Left side frame of a tracked cleaning robot, used wet outdoors; 120 a year. Coordinates (x, h): x forward from mid-length, h up from the wheel axles. Depths run inboard from the outer face.
- M8: rollers (0, ±103, ±206; −45), posts (±200, 47), handle (±145, 34), brush pins (±440, 12), (±490, −20).
- M16 plungers: (±478, 12), (0, 38).
- M6: (±264; −34, 20), (±375.5, ±18); underneath x ±165, ±205, depth 24.
- M5 wear plates: (±418, 26), (±432, −22).
- Gearmotor with bearing housing: x 317.5, pilot 46, four M5 on radius 35, at 45°; the belt pulls its wheel with 700 N, 79 outboard.
- Idler axle 25: x −317.5, slides 17 forward, 6 back; pulls 700 N, 18 outboard.
- On top, depth 17.5: magnets at ±300 with an 8.6 boss, M4 15 either side; pads at (±485, 48), sloping 11°, M5 24 and 8 up-slope.
- Above h −55, within x ±240, depth at most 25.2.
- Brush units: 85 N at x ±624.

Nearly everything on this side bolts to one face, so I make it one piece of 4 mm 5052 sheet. The laser then sets wheel, roller and pin positions in one cut, and no press tool is needed for 120 a year.

The brush units hardly load it: 85 N × 360 mm = 31 N m at the cross member screws, about 2 N/mm² in a web 140 mm high. The belt tension matters more. 700 N acting 18 mm outboard at the idler bends the web sideways with 14 N m about the middle of the sheet, but the same 700 N acts 79 mm outboard at the drive wheel, which makes 57 N m. At mid-length a window and two holes leave about 61 mm of flat web. Alone, and with no help from the cross members, it would see roughly 350 N/mm² against a yield of 193, so the web needs its flanges: with them this section sees about 40 N/mm².

Flanges folded inboard along top and bottom stiffen it. The upper one reaches 25 mm in where the central unit drops past, and 34 mm beyond, where magnets need the room. The noses taper at 11 degrees to suit the pads. Three windows between the rollers and the top save weight.

CAD program (build123d, mm):

```python
"""Left rail."""

import math
from build123d import *

CLEAR = {3: 3.2, 4: 4.5, 5: 5.5, 6: 6.6, 8: 8.4}
M16_HOLE = 16.3
BELT_PITCH, WHEEL_TEETH, BELT_TEETH = 10, 48, 175  # T10, ISO 17396
WHEEL_D = 151
BELT_TOOTH = 2.5
WHEEL_X = (BELT_TEETH - WHEEL_TEETH) * BELT_PITCH / 4
ROLLER_D = 56
ROLLER_PITCH = 103
ROLLER_H = ROLLER_D / 2 + BELT_TOOTH - WHEEL_D / 2
ROLLERS = [(k * ROLLER_PITCH, ROLLER_H) for k in range(-2, 3)]
POSTS = [(-200, 47), (200, 47)]
SIDE_HANDLE_FEET = [(-145, 34), (145, 34)]
RAIL_Y, RAIL_T, RAIL_H, RAIL_KNEE, RAIL_END = 236, 4, 70, 372, 518  # outer face, sheet, half height, start and tip of the nose
NOSE_SLOPE = 11
NOSE_L = 136
PIVOT, LIMIT_PIN, PLUNGER, LATCH = (440, 12), (490, -20), (478, 12), (0, 38)
NOSE_SCREWS = [(418, 26), (432, -22)]
KNOB_PAD_X = 485
KNOB_PAD_SCREWS = (-24, -8)
FLANGE_W, FLANGE_WIDE, FLANGE_STEP, FLANGE_Y = 16, 25, 248, 218.5  # flats of the flanges, where the upper one widens, and its row of holes
MAGNET_X, MAGNET_SCREWS = 300, 30
CROSS_SCREWS, GUSSET_SCREWS, GUSSET_Y = [(264, -34), (264, 20)], (165, 205), 212
END_SCREWS = [(375.5, -18), (375.5, 18)]  # motor cover in front, tension blocks behind
IDLER_AXLE_D = 25
IDLER_SLACK, IDLER_TAKE_UP = 17, 6  # 10 of slack lift the belt's guide over one wheel
TRACK_BOLT_R = 35
HOUSING_PILOT = 46
Z = Vector(0, 0, 1)


def at(point, z=Z, x=None):
    """A place with its z axis along z."""
    return Plane(origin=point, x_dir=x, z_dir=z).location


def polar(start, length, heading):
    return start[0] + length * math.cos(math.radians(heading)), start[1] + length * math.sin(math.radians(heading))


def bend_radius(t):
    return t if t <= 2 else t + 1


def setback(t, angle=90):
    """From the outer corner of a bend to where its radius starts."""
    return (bend_radius(t) + t) * math.tan(math.radians(abs(angle) / 2))


def fold(plane, middle, heading, width, angle, t, radius=None):
    """Adds a bend to the sheet that lies on plane, at the edge through middle that faces heading. Gives the plane of the flange, y outward."""
    edge = Plane(plane.location * Location((*middle, 0), (0, 0, heading - 90)))
    radius = radius or bend_radius(t)
    centre = edge.origin + edge.z_dir * (t + radius if angle > 0 else -radius)
    way = edge.x_dir * math.copysign(1, angle)
    with BuildSketch(Plane(edge.origin + edge.z_dir * t / 2, edge.x_dir, edge.y_dir)) as section:
        Rectangle(width, t)
    revolve(section.sketch, Axis(centre, way), abs(angle))
    spin = Axis((0, 0, 0), way)
    return Plane(centre + (edge.origin - centre).rotate(spin, abs(angle)), edge.x_dir, edge.z_dir.rotate(spin, abs(angle)))


def flange(plane, middle, heading, width, angle, t, length, corner=4, radius=None):
    """Adds a bend and a plain flange with rounded corners."""
    leg = fold(plane, middle, heading, width, angle, t, radius)
    with BuildSketch(leg) as face:
        Rectangle(width, length, align=(Align.CENTER, Align.MIN))
        if corner:
            fillet(face.vertices().group_by(Axis.Y)[-1], corner)
    extrude(face.sketch, t, dir=leg.z_dir)
    return leg


def outline(points):
    """A polygon in the open sketch, whichever way its points run."""
    area = sum(a[0] * b[1] - b[0] * a[1] for a, b in zip(points, [*points[1:], points[0]]))
    return Face(Wire.make_polygon([(*p, 0) for p in (points if area > 0 else points[::-1])]))


def both_sides(half):
    """A half outline and its mirror image in x."""
    return [*half, *[(-x, y) for x, y in half[::-1]]]


def pierce(places, d, depth=6):
    with Locations(*places):
        Cylinder(d / 2, 2 * depth, mode=Mode.SUBTRACT)


RAIL_WEB = RAIL_H - setback(RAIL_T)
NOSE_TOP = polar((RAIL_KNEE, RAIL_WEB), setback(RAIL_T), 90 - NOSE_SLOPE)
KNOB_PAD_AT = polar(NOSE_TOP, (KNOB_PAD_X - NOSE_TOP[0]) / math.cos(math.radians(NOSE_SLOPE)), -NOSE_SLOPE)


def on_nose(e, y, along=0):
    """A place on the upper flange of a rail's front (1) or rear (-1) nose, from its knob pad; x runs down the slope."""
    (x, h), (a, b) = polar(KNOB_PAD_AT, along, -NOSE_SLOPE), polar((0, 0), 1, -NOSE_SLOPE)
    return at((e * x, y, h), (-e * b, 0, a), (e * a, 0, b))


def flange_holes(y):
    """Place and size of the holes for magnets and knob pads."""
    magnets = [(Pos(e * MAGNET_X + k * MAGNET_SCREWS / 2, y, RAIL_H), CLEAR[4] if k else 9) for e in (-1, 1) for k in (-1, 0, 1)]
    return magnets + [(on_nose(e, y, along), CLEAR[5]) for e in (-1, 1) for along in KNOB_PAD_SCREWS]


web, half = RAIL_WEB, RAIL_KNEE - 2
tip = polar((RAIL_KNEE, web), NOSE_L, -NOSE_SLOPE)
ends = lambda points: [(s * x, h) for x, h in points for s in (-1, 1)]
with BuildPart() as rail:
    with BuildSketch(Plane.XZ) as face:
        add(outline(both_sides([(RAIL_KNEE, -web), (tip[0], -tip[1]), (RAIL_END, -14), (RAIL_END, 14), tip, (RAIL_KNEE, web)])))
        fillet(face.vertices().filter_by(lambda v: abs(v.X) > RAIL_END - 1), 30)
        for points, d in ((ROLLERS + POSTS + SIDE_HANDLE_FEET + ends([PIVOT, LIMIT_PIN]), CLEAR[8]), (ends(CROSS_SCREWS + END_SCREWS), CLEAR[6]),
                          (ends(NOSE_SCREWS), CLEAR[5]), (ends([PLUNGER]) + [LATCH], M16_HOLE), ([(WHEEL_X, 0)], HOUSING_PILOT + 0.3)):
            with Locations(*points):
                Circle(d / 2, mode=Mode.SUBTRACT)
        with Locations((WHEEL_X, 0)), PolarLocations(TRACK_BOLT_R, 4, 45):
            Circle(CLEAR[5] / 2, mode=Mode.SUBTRACT)
        with Locations(((IDLER_SLACK - IDLER_TAKE_UP) / 2 - WHEEL_X, 0)):  # the idler axle slides here
            SlotCenterToCenter(IDLER_SLACK + IDLER_TAKE_UP, IDLER_AXLE_D + 0.3, mode=Mode.SUBTRACT)
        with Locations((0, -8)), GridLocations(ROLLER_PITCH, 0, 3, 1):
            RectangleRounded(84, 36, 5, mode=Mode.SUBTRACT)
    extrude(amount=RAIL_T)
    with BuildSketch(fold(Plane.XZ, (0, web), 90, 2 * half, 90, RAIL_T)) as top:  # narrow where the tray passes
        add(outline(both_sides([(half, 0), (half, FLANGE_W), (half - 20, FLANGE_WIDE), (FLANGE_STEP + 9, FLANGE_WIDE), (FLANGE_STEP, FLANGE_W)])))
        fillet(top.vertices().filter_by(lambda v: v.Y > 1), 3)
    extrude(amount=RAIL_T)
    flange(Plane.XZ, (0, -web), -90, 2 * half, 90, RAIL_T, FLANGE_WIDE, 2)
    for up in (1, -1):
        for s in (-1, 1):
            x, h = polar((RAIL_KNEE, web), NOSE_L / 2 + 1, -NOSE_SLOPE)
            flange(Plane.XZ, (s * x, up * h), up * (90 - s * NOSE_SLOPE), NOSE_L - 2, 90, RAIL_T, FLANGE_W, 3)
    pierce([(s * x, GUSSET_Y - RAIL_Y, -RAIL_H) for x in GUSSET_SCREWS for s in (-1, 1)], CLEAR[6])
    for where, d in flange_holes(FLANGE_Y - RAIL_Y):
        pierce([where], d)

result = rail.part
```
